- This guard closes the underside of a robot's elbow, where a motor and its cables lie open.
- Datum: the elbow axis; x forward, y left along the axis, z up.
- The motor is 110 mm square, centred on the axis, from y = −60 to 155.
- Housing faces with M5 threads:
  - rear, x = −95: y = −40 and 120, z = 2
  - front, x = 194.5: y = −40 and 120, z = 38
  - left, y = 162: (x, z) = (−62, 94), (40, 94), (152, 94), (152, 30)
- On the right hangs the housing's round boss, 172 mm across on the axis, which reaches to y = −58. In front of it the housing's lower edge runs at z = −40 as far as x = 112, then climbs to z = 48 at x = 192.
- A cable bundle enters from the front near y = 36, z = −4, and branches inside. The guard must come off downward with the cables in place.
- It carries only itself, but gets knocked in use.
- Needed: 2,000 a year, for oily halls.

The housing offers screw faces on three sides, so the guard is a pan with three tall walls, bent up from one blank of 1.5 mm DC01. The corners stay open and need no welding. Paint protects it.

The floor's upper face lies at z = −64.5, which leaves 9.5 mm under the motor. The left wall's inner face meets the housing at y = 162, 7 mm beyond the motor's end.

The front wall has a notch 90 mm wide, from y = −8.5 to 81.5, open at its top edge. The pan can therefore drop away from the cable bundle without a plug being pulled. The notch's lower corners are rounded by 20 mm.

A short fourth wall, 98 mm long and falling away to the rear, shields the front right corner.

Eight M5 screws on three sides hold the pan. The holes are 5.5 mm in the left wall and 6 mm in the front and rear walls, which takes up the spread of the bends.

The model, in build123d:

```python
"""Motor cover."""

import math
from collections import namedtuple
from build123d import *

CENTRE = (0, 0)
STOCK = 3  # on cast faces that are machined
LEAD = 0.5  # lead-in chamfer
DRILL_POINT = 140
CLEAR = {3: 3.4, 4: 4.5, 5: 5.5, 6: 6.6, 8: 9, 10: 11, 12: 13.5, 16: 18}  # ISO 273 medium; M16 has half a millimetre more
ELBOW_LEFT = 162
ELBOW_REAR = -95
MOTOR_COVER_SCREWS = [(-62, 94), (40, 94), (152, 94), (152, 30)]
PAN_FRONT, PAN_FRONT_SCREWS, PAN_REAR_SCREWS = 194.5, [(-40, 38), (120, 38)], [(-40, 2), (120, 2)]
CUT = Mode.SUBTRACT


def at_z(z):
    return Plane.XY.offset(z)  # sketched in x, y


def polygon(plane, corners, r=0):
    """A sketch with its corners rounded by r, or by their own third number."""
    with BuildSketch(plane) as sketch:
        Polygon(*[c[:2] for c in corners], align=None)
        for c in corners:
            if radius := c[2] if len(c) > 2 else r:
                fillet(sketch.vertices().sort_by_distance((c[0], c[1], 0))[0], radius)
    return sketch.sketch


def discs(plane, d, points=(CENTRE,)):
    with BuildSketch(plane) as sketch:
        with Locations(*points):
            Circle(d / 2)
    return sketch.sketch


def box(u0, u1, v0, v1):
    return [(u0, v0), (u1, v0), (u1, v1), (u0, v1)]


def spin(profile, plane=Plane.XY, mode=Mode.ADD):
    """Revolves (radius, height) corners about the plane's normal."""
    section = Plane(plane.origin, x_dir=plane.x_dir, z_dir=-plane.y_dir)
    revolve(polygon(section, profile), Axis(plane.origin, plane.z_dir), mode=mode)


Flat = namedtuple("Flat", "side corners r above", defaults=(0, STOCK + 1))  # a milled face
Seat = namedtuple("Seat", "side points d depth above fit boss", defaults=(0, False, 0))  # a round recess; with boss, a ring about a spigot
Hole = namedtuple("Hole", "side points d depth above thread length fit fine", defaults=(0, 0, 0, False, 0))  # drilled; tapped or reamed; fine: the pitch, if not coarse


def spots(side, points=(CENTRE,)):
    """Places on a side, with z pointing out of the metal."""
    plane = side.plane
    return [Plane(plane.from_local_coords(tuple(p)), x_dir=plane.x_dir, z_dir=plane.z_dir * side.way).location for p in points]


def shifted(points, by):
    return [(u + by[0], v + by[1]) for u, v in points]


def cutter(cut):
    """The room that one machined feature takes."""
    with BuildPart() as tool:
        if isinstance(cut, Flat):
            extrude(polygon(cut.side.plane, cut.corners, cut.r), cut.above, dir=cut.side.plane.z_dir * cut.side.way)
            return [tool.part]
        r = cut.d / 2
        if isinstance(cut, Hole) and cut.thread:
            mouth = [(r, -cut.length), (cut.thread / 2, -cut.length), (cut.thread / 2, 0)]
        else:
            mouth = [(r, -LEAD), (r + LEAD, 0)] if cut.fit and not cut.above else [(r, cut.above)]
        inner = cut.boss / 2 if isinstance(cut, Seat) else 0
        point = r / math.tan(math.radians(DRILL_POINT / 2)) if isinstance(cut, Hole) else 0
        spin([(inner, -cut.depth - point), (r, -cut.depth), *mouth, (inner, cut.above)])
    return [place * tool.part for place in spots(cut.side, cut.points)]


def machine(cuts):
    if cuts:
        add([room for cut in cuts for room in cutter(cut)], mode=CUT)


Sheet = namedtuple("Sheet", "plane thickness radius panel")
Panel = namedtuple("Panel", "corners holes flaps", defaults=((), ()))
Flap = namedtuple("Flap", "start end angle panel")


def punched(points, d):
    return [(u, v, d) for u, v in points]


def fold(sheet):
    plane, t, r, panel = sheet
    with BuildSketch(plane) as blank:
        add(polygon(Plane.XY, panel.corners))
        for hole in panel.holes:
            add(polygon(Plane.XY, hole) if isinstance(hole, list) else discs(Plane.XY, hole[2], [hole[:2]]), mode=CUT)
    extrude(blank.sketch, t, dir=plane.z_dir)
    for flap in panel.flaps:
        start, end = plane.from_local_coords(flap.start), plane.from_local_coords(flap.end)
        edge, up = Plane(start, x_dir=end - start, z_dir=plane.z_dir), flap.angle > 0
        pivot = t + r if up else -r
        section = polygon(Plane(start, x_dir=edge.x_dir, z_dir=-edge.y_dir), box(0, (end - start).length, 0, t))
        revolve(section, Axis(start + edge.z_dir * pivot, edge.x_dir if up else -edge.x_dir), abs(flap.angle))
        fold(Sheet(Plane(edge.location * Pos(0, 0, pivot) * Rot(flap.angle, 0, 0) * Pos(0, 0, -pivot)), t, r, flap.panel))


PAN_X, PAN_Y, PAN_FLOOR, PAN_T = (ELBOW_REAR + 1.5, PAN_FRONT - 1.5), (-56, ELBOW_LEFT - 1.5), -66, 1.5
PAN_LONG, PAN_WIDE, PAN_BENT, PAN_SKIRT = PAN_X[1] - PAN_X[0], PAN_Y[1] - PAN_Y[0] - 3, PAN_FLOOR + 2 * PAN_T, 98
MOTOR_COVER = Sheet(at_z(PAN_FLOOR), PAN_T, PAN_T, Panel(
    [(PAN_X[0], PAN_Y[0]), (PAN_X[1] - 3 - PAN_SKIRT, PAN_Y[0]), (PAN_X[1] - 3 - PAN_SKIRT, PAN_Y[0] - 3), (PAN_X[1] - 3, PAN_Y[0] - 3), (PAN_X[1] - 3, PAN_Y[0]),
     (PAN_X[1], PAN_Y[0]), (PAN_X[1], PAN_Y[1] - 3), (PAN_X[1] - 3, PAN_Y[1] - 3), (PAN_X[1] - 3, PAN_Y[1]),
     (PAN_X[0] + 3, PAN_Y[1]), (PAN_X[0] + 3, PAN_Y[1] - 3), (PAN_X[0], PAN_Y[1] - 3)], [], [
        Flap((PAN_X[0], PAN_Y[0]), (PAN_X[0], PAN_Y[1] - 3), 90, Panel([(0, 0), (PAN_WIDE, 0), (PAN_WIDE, 75, 5), (0, 75, 5)], [(y - PAN_Y[0], z - PAN_BENT, 6) for y, z in PAN_REAR_SCREWS])),
        Flap((PAN_X[1], PAN_Y[1] - 3), (PAN_X[1], PAN_Y[0]), 90, Panel([(0, 0), (PAN_WIDE, 0), (PAN_WIDE, 113, 5), (166, 113, 5), (166, 30, 20), (76, 30, 20), (76, 113, 5), (0, 113, 5)],
                                                                       [(PAN_Y[1] - 3 - y, z - PAN_BENT, 6) for y, z in PAN_FRONT_SCREWS])),
        Flap((PAN_X[0] + 3, PAN_Y[1]), (PAN_X[1] - 3, PAN_Y[1]), 90, Panel([(0, 0), (PAN_LONG - 6, 0), (PAN_LONG - 6, 165, 6), (20, 165, 6), (0, 146, 6)],
                                                                           punched(shifted(MOTOR_COVER_SCREWS, (-PAN_X[0] - 3, -PAN_BENT)), CLEAR[5]))),
        Flap((PAN_X[1] - 3, PAN_Y[0] - 3), (PAN_X[1] - 3 - PAN_SKIRT, PAN_Y[0] - 3), 90, Panel([(0, 0), (PAN_SKIRT, 0), (PAN_SKIRT, 22, 4), (PAN_SKIRT - 20, 22), (4, 96, 4), (0, 96)]))]))
sheet = MOTOR_COVER
cuts = ()

with BuildPart() as piece:
    fold(sheet)
    machine(cuts)

result = piece.part
```
